Design the right-hand side of a fraction collector, the wall that carries its guide rail and belt drive. 200 a year.

Datum: x outward from the ends of the cross bars, y back from the front, z up from the bench.

- Three cross bars end at x 0, with M5 threads at y 26, 330 and 508, z 38.
- Rail: 16 mm, axis at x −3, z 204. Its two holders have outer faces at x 10 and M5 threads at y 24, 36, 425 and 437, z 204.
- Belt: 6 mm wide, centred at x 3. Its idler (16 mm flanges) turns on an M5 screw at y 30, z 184.1, with its spacer seated at x 10. Belt load there: 95 N.
- Four motor posts with M4 studs, 6 mm long, seat at x 0: y 464 and 496, z 110 and 150.
- A rear lid reaches x 9.5 above z 175, behind y 446.
- A moving hood passes at z 223.
- 8 mm stick-on feet below; overall depth 520 mm.
- Tubes at y 49 to 317 should be visible from outside.
- Room outward: 25 mm.

Rail, belt and lid all reach past the plane of the cross bars, so the wall needs two depths. A 20 mm plate of 6061-T6 gives them: the outline and windows are laser cut, then the inner face is milled, and the part is powder coated.

A rebate 10 mm deep runs from z 174 to the top edge. Its floor at x 10 seats the rail holders and the idler's spacer, and its lower edge clears the idler's flange by 2 mm. It stops 12 mm from the front, leaving a full-thickness end wall, and runs out at the rear for the lid.

The plate is 207 mm high, from z 8 on its feet to z 215, which leaves 8 mm under the hood. Screws for bars and holders are countersunk from outside, so nothing stands proud. The idler's M5 thread goes through the 10 mm web; the posts get blind M4 threads, 8 mm deep.

Two windows, z 73 to 155, show the tubes; the bar between them hides one row. A pocket behind them, 15 mm deep, saves 0.29 kg.

The model, in CadQuery:

```python
"""Right frame. Its outer face lies on x = 0 and its inner face on x = -20, which is the brief's x 0; y and z are the brief's."""

import cadquery as cq

SIDES = (-1, 1)
PITCH = {4: 0.7}
CLEAR = {5: 5.5}
HEADS = {"ISO10642": {5: (11.2, 3.1, 3)}}  # head diameter, head height, key
FRAME_T = 20
FRAME_D = 520
FRAME_LOW = 8
FRAME_TOP = 215
WINDOWS, WINDOW_Z = [(48, 195), (218, 350)], (73, 155)
REBATE_DEPTH, REBATE_Z, REBATE_Y = 10, 174, 12
SIDE_POCKET = (372, 445, 62, 160, 15)  # y from, to, z from, to, depth
FLOOR_Z, FLOOR_T, BAR_W, BARS = 50, 2, 20, (26, 330, 508)
BAR_Z = FLOOR_Z - FLOOR_T - BAR_W / 2
RAIL_Z = 204
HOLDERS = (58, 403)
HOLDER_SCREWS = (22, 34)
SLIDER_LOW = 191
INDEX_PULLEY_OD = 12.22
INDEX_BELT_Y = (30, 480)
INDEX_BELT_T = 0.8
INDEX_BELT_Z = SLIDER_LOW - INDEX_BELT_T - INDEX_PULLEY_OD / 2
STEPPER_POSTS = [(INDEX_BELT_Y[1] + s * 16, z) for s in SIDES for z in (110, 150)]


def panel(y, z, r, thickness):
    """A plate from the inner face outwards, over the y and z ranges, with corners of radius r."""
    return (
        cq.Workplane("YZ", origin=(-FRAME_T, sum(y) / 2, sum(z) / 2))
        .rect(y[1] - y[0], z[1] - z[0])
        .extrude(thickness)
        .edges("|X")
        .fillet(r)
    )


HOLDER_SCREW_Y = [y + s * d for s, y in zip(SIDES, HOLDERS) for d in HOLDER_SCREWS]

outer = cq.Workplane("YZ")
inner = cq.Workplane("YZ", origin=(-FRAME_T, 0, 0))
y0, y1, z0, z1, deep = SIDE_POCKET

side = panel((0, FRAME_D), (FRAME_LOW, FRAME_TOP), 2, FRAME_T)
for window in WINDOWS:
    side = side.cut(panel(window, WINDOW_Z, 2, FRAME_T))
side = side.cut(
    panel((REBATE_Y, REBATE_Y + 2 * FRAME_D), (REBATE_Z, REBATE_Z + 100), 8, REBATE_DEPTH)
)  # rail and belt lie in it
side = side.cut(panel((y0, y1), (z0, z1), 10, deep))

# Clearance holes for countersunk screws, ISO 10642
side = (
    side.copyWorkplane(outer)
    .pushPoints([(y, BAR_Z) for y in BARS] + [(y, RAIL_Z) for y in HOLDER_SCREW_Y])
    .cskHole(CLEAR[5], HEADS["ISO10642"][5][0], 90, depth=FRAME_T)
)
side = (
    side.copyWorkplane(outer)
    .pushPoints([(INDEX_BELT_Y[0], INDEX_BELT_Z)])
    .hole(5, FRAME_T)  # M5
)

# Blind M4 threads, with their core holes three pitches deeper
side = side.cut(inner.pushPoints(STEPPER_POSTS).circle(4 / 2).extrude(8))
side = side.cut(
    inner.pushPoints(STEPPER_POSTS)
    .circle(round(4 - PITCH[4], 1) / 2)
    .extrude(8 + 3 * PITCH[4])
)

result = side
```
